The body of a small hand clamp holds a plunger guide in front and a lever pivot behind. 200,000 a year, low-priced, used indoors near cutting oil.

Datum: mounting face z = 0, front face y = 0, plunger axis x = 0, z = 12.7 mm.
- M4 screws, 8 mm heads, at (±7.95, 7.1) and (7.95, 23).
- Guide: 8.4 mm neck through the front, for 2 mm of metal, with a 10 mm rim behind.
- Lever pivot across x at y = 30, z = 12.7: 3.4 mm pin. The lever's two legs need 2 mm of metal between them.
- A link eye of 3.5 mm radius circles the pivot at 8.25 mm. Stop it 5° below the axis, ahead of the pivot.
- Stop the lever's back on an upright face 3 mm behind the pivot: 570 N, about 7 mm below it.
- Above the pivot, stay within 3.3 mm of its centre.
- 450 N at the pivot, forward or backward.
- Width up to 30 mm; rear end within y = 35.

Guide and pivot both call for 2 mm of metal, so the whole body can be one pressed blank of 2 mm S355MC, the cold-forming grade that takes tight bends, zinc plated. The front edge bends up as the wall and a rear strip bends up as the lug. The lug's metal comes from the corner without a screw, which leaves an L-shaped foot, 27 × 33 mm.

The inner bend radius is 1 mm. The bend ends at y = 3, and an 8 mm head at 7.1 starts at 3.1, so it lies flat. Two small ribs are pressed across the wall's bend.

The lug has a 3 mm radius round the pivot. Its front flank leans 32°, where it meets the link's eye at 5° past centre, then sweeps forward to y = 18. The root is thus 15 mm long and starts ahead of the rear screw, to carry the pull. The rear edge is upright and serves as the lever's stop. A round relief frees the end of the lug's bend. Holes are made after forming, so they stay round and in line: pierced in foot and wall, but drilled in the lug, whose ring is narrower than the strip is thick.

CAD program (build123d, mm):

```python
"""Base."""

from math import acos, cos, degrees, radians, tan
from build123d import *

AXIS_Z, PIVOT_Y = 12.7, 30.0
STROKE = 16.5
PUSH_OVER = 5
STOP_PLAY = 0.05  # room for burr and zinc on the lug
PIVOT_HOLE = 3.5
BASE_T, BEND_R = 2.0, 1.0  # the tight bend leaves a flat seat for 8 mm screw heads
FOOT_L, FOOT_W, FOOT_R = 33.0, 27.0, 2.0
WING_L, WING_R = 12.5, 3.0  # the short side of the foot
RELIEF_AT, RELIEF_R = (3.5, 16.0), 1.5
MOUNT_D, MOUNT_PITCH, MOUNT_Y = 4.4, 15.9, 7.1  # clearance for M4 screws
WALL_R, LUG_R = 7.2, FOOT_L - PIVOT_Y
ROOT_Y, ROOT_Z, ROOT_R = 18.0, 6.0, 6.0  # the lug's flank sweeps forward, well ahead of the rear screw, to carry the pull
RIB_PITCH, RIB_R, RIB_DEPTH = 9.0, 1.0, 0.5
NECK_D = 8.4
EYE_R = 3.5
CRANK, KNEE = STROKE / 2, BASE_T + BEND_R
LUG_SLOPE = acos((LUG_R + EYE_R + STOP_PLAY) / CRANK) - radians(PUSH_OVER)  # this flank is the stop of the push lock
LUG_ROOT, LUG_FLANK = (BASE_T / 2 + BEND_R, ROOT_Y), (PIVOT_Y - LUG_R / cos(LUG_SLOPE) - (AXIS_Z - ROOT_Z) * tan(LUG_SLOPE), ROOT_Z)
MOUNTS = [(-MOUNT_PITCH / 2, MOUNT_Y), (MOUNT_PITCH / 2, MOUNT_Y), (MOUNT_PITCH / 2, MOUNT_Y + MOUNT_PITCH)]
RIBS = [Location((x, KNEE, KNEE), (45, 0, 0)) * Pos(0, RIB_DEPTH - RIB_R - KNEE) for x in (-RIB_PITCH / 2, RIB_PITCH / 2)]


def tangent(point, centre, radius, side):
    """Where a line from the point touches the circle."""
    ray = Vector(point) - Vector(centre)
    return Vector(centre) + ray.normalized().rotate(Axis.Z, side * degrees(acos(radius / ray.length))) * radius


half, root_x = FOOT_W / 2, LUG_ROOT[0]
with BuildPart() as base:
    with BuildSketch() as foot:
        with BuildLine():
            a, b = tangent(LUG_ROOT, RELIEF_AT, RELIEF_R, -1), tangent((-half, WING_L), RELIEF_AT, RELIEF_R, 1)
            Polyline(b, (-half, WING_L), (-half, KNEE), (half, KNEE), (half, FOOT_L), (root_x, FOOT_L), LUG_ROOT, a)
            ThreePointArc(a, Vector(RELIEF_AT) + (RELIEF_R, 0), b)
        make_face()
        fillet(foot.vertices().sort_by_distance((half, FOOT_L))[0], FOOT_R)
        fillet(foot.vertices().sort_by_distance((-half, WING_L))[0], WING_R)
    extrude(amount=BASE_T, dir=(0, 0, 1))
    revolve(base.faces().sort_by(Axis.Y)[0], Axis((0, KNEE, KNEE), (-1, 0, 0)), 90)
    revolve(base.faces().sort_by_distance((root_x, PIVOT_Y, BASE_T / 2))[0], Axis((root_x, 0, KNEE), (0, 1, 0)), 90)
    with BuildSketch(Plane.XZ):  # front wall
        with BuildLine():
            top = tangent((half, KNEE), (0, AXIS_Z), WALL_R, 1)
            flanks = Polyline((-top.X, top.Y), (-half, KNEE), (half, KNEE), top)
            RadiusArc(flanks @ 0, flanks @ 1, WALL_R)
        make_face()
        with Locations((0, AXIS_Z)):
            Circle(NECK_D / 2, mode=Mode.SUBTRACT)
    extrude(amount=BASE_T, dir=(0, 1, 0))
    with BuildSketch(Plane.YZ):  # lug
        with BuildLine():
            pivot = Vector(PIVOT_Y, AXIS_Z)
            flank = FilletPolyline(tangent(LUG_FLANK, pivot, LUG_R, -1), LUG_FLANK, (ROOT_Y, KNEE), radius=ROOT_R)
            rear = Polyline(flank @ 1, (FOOT_L, KNEE), (FOOT_L, AXIS_Z))
            RadiusArc(rear @ 1, flank @ 0, -LUG_R)
        make_face()
        with Locations(pivot):
            Circle(PIVOT_HOLE / 2, mode=Mode.SUBTRACT)
    extrude(amount=BASE_T / 2, both=True)
    with Locations(*MOUNTS):
        Hole(MOUNT_D / 2, BASE_T)
    with BuildPart():  # two ribs, pressed in across the bend
        with Locations(*RIBS):
            Cylinder(RIB_R + BASE_T, 2 * KNEE)
        with Locations((0, BASE_T * 0.75, BASE_T * 0.75)):
            Box(FOOT_W, KNEE, KNEE, align=(Align.CENTER, Align.MIN, Align.MIN), mode=Mode.INTERSECT)
    with Locations(*RIBS):
        Cylinder(RIB_R, 2 * KNEE, mode=Mode.SUBTRACT)

result = base.part
```
